- Fixed half of a door hinge on a resin printer; each door has two. 600 a year.
- Datum: the pin's axis, upright, at the leaf's mid-height; y runs back toward the machine.
- Front frame: flat seat at y 24.5, with clearance holes for M4 screws from behind at z ±12.6.
- Pin: 4 x 32. It must not turn or creep out.
- Door leaf: 16 high, 11 wide, nose R5.5 about the pin. A wave washer above and below it needs 0.7 mm, to brake the door.
- The door swings through 100° and must stop there, on the hinge itself.
- Room beside the pin: 8 mm to the frame's rim and 8 mm to the door. The door is notched from z 8 to 18, above and below the leaf.
- A hand may push the open door on with 35 N, 383 mm from the pin.
- Gloves with resin touch it, and it is wiped with solvent.

The stop sets the shape. Two arms reach forward from the frame on either side of the leaf, and a wall joins them in front of the pin. At 100° the flat side of the leaf meets the edge of that wall, 6.6 mm in front of the axis.

The stop's lever is short, so its force is high: 35 N x 383 mm / 7.1 mm, shared by two hinges, is about 950 N each. The wall is 4.4 thick, 12 wide and spans 17.4, so it sees roughly 950 x 17.4 / 8 / (12 x 4.4² / 6) = 53 MPa in bending; twist roughly doubles that. Stainless 304 bears that, and solvent doesn't harm it. I mill the fork from solid, so wall and arms are one piece.

The gap of 17.4 holds the leaf and 0.7 for each washer. The arms are 12 wide, 2 mm clear of rim and door, and 8.3 high, which leaves metal round a blind M4 thread in each foot. The pin's hole is reamed to 3.98, so the pin is pressed in and only the leaf turns.

CAD program (FreeCAD, mm):

```python
"""Hinge fork. About the pin. The leaf meets the edge of the front wall when the door is wide open."""

from math import cos, radians, sin

import FreeCAD as App
import Part
from FreeCAD import Vector

FRONT = Vector(0, -1, 0)
DOWN = Vector(0, 0, -1)
SIDES = (-1, 1)
PITCH = {3: 0.5, 4: 0.7, 5: 0.8, 6: 1, 8: 1.25, 10: 1.5}
PRESS = 0.02  # a pressed pin's hole is reamed so much under
DOOR_POCKET_D = 15.5
HINGE_Y = -9
DOOR_ANGLE = 100
FORK_W, FORK_H, FORK_NOSE, FORK_SCREW, FORK_BEVEL = 12, 34, 11, 12.6, 0.8
LEAF_W = 11
LEAF_H = 16
HINGE_GAP = 0.7


def block(x0, x1, y0, y1, z0, z1):
    return Part.makeBox(x1 - x0, y1 - y0, z1 - z0, Vector(x0, y0, z0))


def drill(shape, points, way, d, depth):
    return shape.cut([Part.makeCylinder(d / 2, depth, p, way) for p in points])


def tap(shape, points, way, d, depth):
    """A blind thread; the drill goes three pitches deeper."""
    shape = drill(shape, points, way, d, depth)
    return drill(shape, points, way, d - PITCH[d], depth + 3 * PITCH[d])


past = radians(DOOR_ANGLE - 90)
wall = (LEAF_W / 2 + FORK_W / 2 * sin(past)) / cos(past)
foot = DOOR_POCKET_D - HINGE_Y

fork = block(-FORK_W / 2, FORK_W / 2, -FORK_NOSE, foot, -FORK_H / 2, FORK_H / 2)
nose_edges = [
    e for e in fork.Edges
    if abs(e.CenterOfMass.y + FORK_NOSE) < 1e-6 and abs(e.Length - FORK_H) < 1e-6
]
fork = fork.makeChamfer(FORK_BEVEL, nose_edges)
fork = fork.cut(block(-FORK_W, FORK_W, -wall, foot, -LEAF_H / 2 - HINGE_GAP, LEAF_H / 2 + HINGE_GAP))
fork = drill(fork, [Vector(0, 0, FORK_H / 2)], DOWN, 4 - PRESS, FORK_H)
fork = tap(fork, [Vector(0, foot, s * FORK_SCREW) for s in SIDES], FRONT, 4, 10)

result = fork.removeSplitter()
Part.show(result)
```
